Tools bolt to this last piece of a robot arm, which also houses a small circuit board. At the rear it meets a ring 78 mm across; that plane is the datum. The ring has a 59 mm spigot 2 mm high, a slip hole at 34 mm radius and 9° for a 3 mm dowel that is pressed 4 mm into this part, and ten M3 screws on a 66 mm circle from 0°, which reach 7 mm past the plane. The tool face lies 27.5 mm in front and follows ISO 9409-1-50-4-M6. The board is 52 mm across and 1.6 thick, held by two M2.5 screws at 22 mm radius, at 90° and 270°; it has solder joints on its front, and longer socket pins at 0° and 22 mm radius. An eight-pole M8 × 1 socket must be reached from the side. The load is 10 kg, with peaks of 54 N m. Indoor use; 150 a year.

The interfaces are concentric, so the body is turned from 6061-T6 and its holes are made on the mill. The front boss is 63 mm across and 6 high, with a 31.5 mm recess 6 deep, four M6 on a 50 mm circle and a 6 mm dowel hole, as the standard asks.

Behind it a 56 mm room takes the board with 2 mm to spare all round. The board screws to the room's floor, 14 mm from the datum. A shallow pocket clears its solder joints, and a 9 mm relief clears the socket's pins.

Depth is the tight point. The M6 threads take 8 mm of screw, and the drill's point stops about 0.8 mm short of the room, so drilling depth must be held. The wall round the room is 11 mm thick, enough for the ten M3 threads. The M8 socket screws into a spot face on the side.

The part in CadQuery (millimetres):

```python
"""Tool flange. z points toward the tool; the datum, where the ring meets it, is at z = 9."""

import math
import cadquery as cq

FLANGE_DISTANCE = 94

WRIST_BRANCH_Z = 41.5  # seat to the branch's axis
WRIST_BRANCH_D = 78
WRIST_FACE = 16  # seat to the keyhole flange's face
WRIST_KEY_R = 33  # keyhole screws: circle
KEY_START = 18
BOARD_T = 1.6
TOOL_RING_T, TOOL_BOSS_H, TOOL_ROOM_D, TOOL_ROOM_H, TOOL_SCREWS, TOOL_SOCKET_ANGLE = 9, 6, 56, 14, 10, 162
TOOL_SPIGOT_D, TOOL_SPIGOT_H, SMALL_DOWEL, SMALL_DOWEL_LEN = 59, 2, 3, 8
ISO_D, ISO_R, ISO_PILOT, ISO_PILOT_DEPTH, ISO_DOWEL, ISO_ENGAGED = 63, 25, 31.5, 6, 6, 8  # tool flange ISO 9409-1-50-4-M6
TOOL_BOARD_R = 22
PIN_RELIEF = (9, 3.2)
ISO_DOWEL_DEPTH = 7
PITCH = {2: 0.4, 2.5: 0.45, 3: 0.5, 4: 0.7, 5: 0.8, 6: 1, 8: 1.25, 10: 1.5}


def polar(r, angle):
    return r * math.cos(math.radians(angle)), r * math.sin(math.radians(angle))


def circle_of(r, count, start=0):
    return [polar(r, start + 360 * k / count) for k in range(count)]


def chamfered(points):
    """Corners (r, z) of a turned section; (r, z, c) is a corner with a chamfer c."""
    out = []
    for before, corner, after in zip(points[-1:] + points[:-1], points, points[1:] + points[:1]):
        for other in (before, after) if len(corner) > 2 else (None,):
            share = corner[2] / math.dist(corner[:2], other[:2]) if other else 0
            out.append(tuple(c + (o - c) * share for c, o in zip(corner[:2], other or corner)))
    return out


def turned(points):
    return cq.Workplane("XZ").polyline(chamfered(points)).close().revolve(360, (0, 0, 0), (0, 1, 0))


def tap_depths(m, engaged):
    """How deep a blind hole is tapped and drilled for a screw that enters so far."""
    return round(engaged + 1.5 * PITCH[m], 2), round(engaged + 3 * PITCH[m] + 0.2, 2)


def tapped(m, engaged):
    """A blind tapped hole, from z = 0 downward, with the drill's point."""
    (thread, depth), core = tap_depths(m, engaged), (m - PITCH[m]) / 2
    return turned([(0, 0), (m / 2, 0), (m / 2, -thread), (core, -thread), (core, -depth), (0, -depth - 0.6 * core)])


def flipped(tool):
    return tool.rotate((0, 0, 0), (1, 0, 0), 180)


def placed(tool, points, z):
    """Copies of a tool at points of the height z."""
    shape = tool.val()
    return cq.Workplane("XY", origin=(0, 0, z)).pushPoints(points).eachpoint(lambda loc: shape.moved(loc), True)


TOOL_FACE = FLANGE_DISTANCE - WRIST_BRANCH_Z - WRIST_FACE
TOOL_FLOOR = TOOL_RING_T + TOOL_ROOM_H
TOOL_SCREW_PLACES = circle_of(WRIST_KEY_R, TOOL_SCREWS)
TOOL_DOWEL_PLACE, SMALL_DOWEL_DEPTH = polar(WRIST_KEY_R + 1, KEY_START / 2), SMALL_DOWEL_LEN / 2 + 0.5
TOOL_BOARD_PLACES = circle_of(TOOL_BOARD_R, 2, 90)
ISO_PLACES = circle_of(ISO_R, 4, 45)


def tool_flange_section():
    r, room, shoulder, seat, recess = WRIST_BRANCH_D / 2, TOOL_ROOM_D / 2, TOOL_FACE - TOOL_BOSS_H, TOOL_RING_T + TOOL_SPIGOT_H + 0.3, TOOL_FACE - ISO_PILOT_DEPTH
    return [(0, TOOL_FLOOR + 2), (TOOL_BOARD_R - 3, TOOL_FLOOR + 2), (TOOL_BOARD_R - 3, TOOL_FLOOR), (room, TOOL_FLOOR), (room, seat), (TOOL_SPIGOT_D / 2, seat),
            (TOOL_SPIGOT_D / 2, TOOL_RING_T, 0.3), (r, TOOL_RING_T, 0.3), (r, shoulder, 1.5), (ISO_D / 2, shoulder), (ISO_D / 2, TOOL_FACE, 0.5),
            (ISO_PILOT / 2, TOOL_FACE, 0.5), (ISO_PILOT / 2, recess), (0, recess)]


iso_dowel = cq.Workplane("XY", origin=(ISO_R, 0, TOOL_FACE)).circle(ISO_DOWEL / 2).extrude(-ISO_DOWEL_DEPTH)
small_dowel = cq.Workplane("XY", origin=(*TOOL_DOWEL_PLACE, TOOL_RING_T)).circle(SMALL_DOWEL / 2).extrude(SMALL_DOWEL_DEPTH)
pin_relief = cq.Workplane("XY", origin=(TOOL_BOARD_R, 0, TOOL_FLOOR)).circle(PIN_RELIEF[0] / 2).extrude(PIN_RELIEF[1])

# spot face and M8 x 1 for the socket
socket_plane = cq.Workplane("YZ", origin=(WRIST_BRANCH_D / 2 - 1, 0, TOOL_RING_T + 6))
spot_face = socket_plane.circle(5.25).extrude(3).rotate((0, 0, 0), (0, 0, 1), TOOL_SOCKET_ANGLE)
socket_hole = socket_plane.circle(4).extrude(-13).rotate((0, 0, 0), (0, 0, 1), TOOL_SOCKET_ANGLE)

result = (
    turned(tool_flange_section())
    .cut(placed(tapped(6, ISO_ENGAGED), ISO_PLACES, TOOL_FACE))
    .cut(iso_dowel)
    .cut(small_dowel)
    .cut(placed(flipped(tapped(3, 16 - TOOL_RING_T)), TOOL_SCREW_PLACES, TOOL_RING_T))
    .cut(placed(flipped(tapped(2.5, 6 - BOARD_T)), TOOL_BOARD_PLACES, TOOL_FLOOR))
    .cut(pin_relief)
    .cut(spot_face)
    .cut(socket_hole)
)
```
